A vertical ball screw that lifts a printer's bed is held at its foot, and its upper end needs guiding sideways only. Design the support for that end; 800 are needed each year.

The datum is the screw's axis at the upper face of the flange on its top bearing. The bearing's outer ring is 16 mm across and rises 4 mm above that face; the flange is 18 across. The screw can run 50 K warmer than its steel column over 650 mm of length, and must be free to grow upward. It turns at up to 300 rpm. The column's flat face is 60 mm from the axis, with M4 threads 26 mm to either side at z = 7. On the opposite side a cover sheet stands 23 mm from the axis. The support is the last part fitted to the column, sliding down its face over the bearing; the cover sheet goes on afterwards.

The screw grows by 12e-6 x 650 x 50 = 0.39 mm, so the bearing must slide in this part. The bore is 16.025 for the 16 mm ring, 0.025 of play with grease. The underside sits 1 mm above the bearing's flange, more than twice the growth.

I mill it from 6061 aluminium in two set-ups: the bore and outline from one side, the screw holes from the back. An arm 34 wide and 20 high reaches from the column to 22 mm past the axis. At the column it widens to a flange 66 wide and 8 thick, so the two M4 screws stand outside the arm, where a key reaches them straight on.

Because it slides on blind, the bore's lower mouth has a 0.5 mm chamfer to find the ring. The lower rear edge has a 1 mm chamfer so that it does not catch on the column's face.

The part in CadQuery (millimetres):

```python
"""Screw steady. Origin on the screw's axis at the steady's underside, 1 mm above the brief's datum; x points to the column."""

import cadquery as cq

LEAD_IN = 0.5
SEAT_688 = 16.025
WEB_X = 60
STEADY_Z = 698
STEADY_LEAD_IN = 1
STEADY_HOLES = [(y, STEADY_Z + 6) for y in (-26, 26)]
CLEAR = {2: 2.4, 3: 3.4, 4: 4.5, 5: 5.5, 6: 6.6}


def make_screw_steady():
    body = (
        cq.Workplane("XY")
        .polyline([(-22, -17), (WEB_X - 8, -17), (WEB_X - 8, -33), (WEB_X, -33), (WEB_X, 33), (WEB_X - 8, 33), (WEB_X - 8, 17), (-22, 17)])
        .close()
        .extrude(20)
    )
    body = body.edges("|Z").edges("<X").fillet(3)
    body = body.edges("|Z").filter(lambda e: abs(e.Center().x - (WEB_X - 8)) < 0.1 and abs(e.Center().y) < 18).fillet(4.5)
    body = body.edges("|Z").filter(lambda e: abs(e.Center().x - (WEB_X - 8)) < 0.1 and abs(e.Center().y) > 32).fillet(1)
    body = body.faces("<Z").edges(">X").chamfer(STEADY_LEAD_IN)  # leads it down the upright, on to the bearing

    body = body.faces(">Z").workplane(origin=(0, 0, 0)).hole(SEAT_688)
    body = body.faces("<Z").edges("%CIRCLE").edges(cq.selectors.RadiusNthSelector(-1)).chamfer(LEAD_IN)

    screws = (
        cq.Workplane("YZ", origin=(WEB_X, 0, 0))
        .pushPoints([(y, z - STEADY_Z) for y, z in STEADY_HOLES])
        .circle(CLEAR[4] / 2)
        .extrude(-8)
    )
    return body.cut(screws)


result = make_screw_steady()
```
